On top of a rig's base, a hand lever works a pawl inside the base that locks a swivel. This shaft joins the two. Heights are from the pawl's lower face, upward.

- Pawl: 5 mm thick, bore 8.1 mm with a flat 3.05 mm from the axis. It goes on from below and must be clamped without play.
- Guide: plastic, reamed to 8.1 mm, from 5.4 to 39.5 mm.
- Lever: its hub starts at 39.5 mm, with a blind 8.2 mm bore 9 mm deep. A 3 mm pin, 20 mm long, crosses it at 44 mm, square to the pawl's flat.
- Motion: 16° to and fro by hand. A detent on the pawl resists with about 0.2 N m.
- Access to the pawl's end only from below.
- Indoors, unlubricated. Two a year.

The guide, pawl and lever all suit a plain 8 mm shaft, so this is bright free-cutting steel bar, faced to 48.1 mm and blackened. At 0.2 N m the torsion in the full section is 200 / (π x 8³ / 16) = 2 MPa; the guide sets the diameter, not strength.

At the lower end a flat, 3 mm from the axis, turns the pawl. The flat is 4.6 mm high and the shaft starts 0.4 mm above the pawl's lower face. A screw and a large washer, 9 mm across to span the pawl's bore, therefore press from below on the pawl, not on the shaft's end, and clamp it against the flat's shoulder. The thread is M3, 8 mm deep in a 10 mm drilling.

At the upper end a 2.98 mm reamed hole grips the 3 mm cross pin, 4.5 mm from the end, in the middle of the lever's bore. Both ends have a 0.4 mm chamfer, which helps them into guide and lever.

CAD program (build123d, mm):

```python
"""Lock spindle. z runs upward from its lower end, which is 0.4 mm above the pawl's lower face."""

from build123d import *

UP = (Align.CENTER, Align.CENTER, Align.MIN)
M3 = 3
M3_CORE = 2.5
BASE_TOP = 100  # from the bench, as are POST_FOOT and PAWL_Z
PLATE_T = 5
RECESS_DEEP = 9
POST_FOOT = 30
COLLAR_AT = 21.5
SPINDLE_D = 8
PAWL_FLAT = 3
SPINDLE_GRIP = 9
PAWL_Z = POST_FOOT + COLLAR_AT
PAWL_T = PLATE_T
PAWL_DRAW = 0.4  # the spindle ends short of the pawl's face, so that the screw clamps the pawl
SPINDLE_BREAK, SPINDLE_THREAD_L, SPINDLE_DRILL_L = 0.4, 8, 10
SPINDLE_L = BASE_TOP - RECESS_DEEP + SPINDLE_GRIP - PAWL_Z - PAWL_DRAW
CROSS_PIN_D = 3
PIN_PRESS = 0.02

with BuildPart() as spindle:
    Cylinder(SPINDLE_D / 2, SPINDLE_L, align=UP)
    chamfer(spindle.edges().filter_by(GeomType.CIRCLE), SPINDLE_BREAK)
    with Locations((PAWL_FLAT, 0)):
        Box(SPINDLE_D, SPINDLE_D, PAWL_T - PAWL_DRAW, align=(Align.MIN, Align.CENTER, Align.MIN), mode=Mode.SUBTRACT)
    with Locations(Location((0, 0, SPINDLE_L - SPINDLE_GRIP / 2), (0, 90, 0))):
        Cylinder((CROSS_PIN_D - PIN_PRESS) / 2, SPINDLE_D, mode=Mode.SUBTRACT)
    Cylinder(M3 / 2, SPINDLE_THREAD_L, align=UP, mode=Mode.SUBTRACT)
    Cylinder(M3_CORE / 2, SPINDLE_DRILL_L, align=UP, mode=Mode.SUBTRACT)

result = spindle.part
```
